- The collar is the ring that seats a smoker's conical lid on its can. Heights are from the ground, radii from the axis.
- Can mouth: 102 mm outside, tapering in from 183 mm up to its top at 192 mm. Two sprung pips on it grip a bore of radius 51.4 mm.
- Seat: a rounded bead on the can, crest radius 52.7 mm at 178.4 mm.
- Cone: its foot is 97 mm across. Its flange, 0.5 mm thick with its top at 203 mm, is to be joined from outside.
- Spark screen: a removable 99 mm disc, 0.5 mm thick, 200.7 mm up. Three lugs reach radius 50.9 mm and must snap in from below.
- Hinge leaf: lies on the front from 187 to 195 mm, with 2.5 mm rivets at 191 mm, 4.2 mm either side of centre.
- Hot smoke, tar, bare fingers when refilling.
- 100,000 a year.

One strip of 0.5 mm stainless 304 can do all these jobs if it is rolled into a ring, welded, and shaped by profile rolls.

- **Bore:** 102.8 mm, which leaves 0.4 mm all round the can and meets the pips.
- **Foot:** curled outwards through 270°. Fingers meet no raw edge, and the round curl sits on the can's bead.
- **Wall:** straight for 15 mm, so the hinge leaf has a plain seat. Its two 2.6 mm holes are pierced in the flat.
- **Groove:** the inside narrows to radius 50.15 mm. The screen's disc passes at 49.5 mm, while its lugs catch by 0.75 mm.
- **Top bead:** it opens again to radius 51.15 mm inside, which houses the lugs. Outside, the cone's flange can be rolled down over the bead and into the groove.

The model, in OpenSCAD:

```openscad
// Collar.

$fn = 96;
RING_FN = 180;  // facets round the collar
BEND_STEP = 10;  // degrees per facet in the bends of the sheet

SHEET = 0.5;  // can and lid, from mirror-finish coil
LEAF = 1.2;
CAN_R = 51;
LID_PLAY = 0.4;
LID_TOP = 203;
CURL_Z = 181.5;
CURL_R = 1.35;
// the groove under the lid's rim
SHOULDER_ANGLE = 50;
SHOULDER_R = 2.5;
GROOVE_R = 1;
// the collar's bead inside the rim, and how far it reaches over and under its widest line
RIM_R = 1;
RIM_WRAP = 60;
LEAF_RIVET_Y = 4.2;
LEAF_RIVET_Z = 191;
HINGE_HOLE = 2.6;
BORE_R = CAN_R + LID_PLAY;
COLLAR_R = BORE_R + SHEET;

// The point at a distance to the left of a place [r, z, heading].
function beside(place, distance) = [
    place[0] - distance * sin(place[2]),
    place[1] + distance * cos(place[2])
];

// The place reached by going straight on.
function ahead(place, distance) = [
    place[0] + distance * cos(place[2]),
    place[1] + distance * sin(place[2]),
    place[2]
];

// The place reached by a bend, to the left for a positive angle.
function turn(place, angle, radius) =
    let (
        side = sign(angle) * radius,
        centre = beside(place, side),
        heading = place[2] + angle,
        end = beside([centre[0], centre[1], heading], -side)
    )
    [end[0], end[1], heading];

// The middle line of a round wall, as places from the first one on. A row: straight, bend, radius.
function wall_line(at, rows, i = 0) =
    i == len(rows) ? [at] :
    let (
        straight = rows[i][0],
        angle = rows[i][1],
        radius = rows[i][2],
        start = ahead(at, straight),
        steps = ceil(abs(angle) / BEND_STEP)
    )
    concat(
        straight > 0 ? [at] : [],
        [for (k = [0 : steps - 1]) turn(start, angle * k / steps, radius)],
        wall_line(turn(start, angle, radius), rows, i + 1)
    );

module sheet_ring(line) {
    rotate_extrude($fn = RING_FN)
        polygon(concat(
            [for (place = line) beside(place, SHEET / 2)],
            [for (i = [len(line) - 1 : -1 : 0]) beside(line[i], -SHEET / 2)]
        ));
}

RIM_Z = LID_TOP - 1.5 * SHEET - RIM_R;  // centre of the bead

function collar_line() =
    let (
        wall = RIM_Z - (GROOVE_R + RIM_R) * sin(RIM_WRAP)
            - (SHOULDER_R + GROOVE_R) * sin(SHOULDER_ANGLE) - CURL_Z
    )
    wall_line([COLLAR_R - SHEET / 2 + CURL_R, CURL_Z + CURL_R, 0], [
        [0, -270, CURL_R],  // curl
        [wall, SHOULDER_ANGLE, SHOULDER_R],  // wall
        [0, -SHOULDER_ANGLE - RIM_WRAP, GROOVE_R],  // groove
        [0, 2 * RIM_WRAP, RIM_R]  // bead
    ]);

module rivet_holes() {
    for (side = [1, -1])
        translate([-(COLLAR_R + LEAF), side * LEAF_RIVET_Y, LEAF_RIVET_Z])
            rotate([0, 90, 0])
                cylinder(d = HINGE_HOLE, h = 6, center = true);
}

difference() {
    sheet_ring(collar_line());
    rivet_holes();
}
```
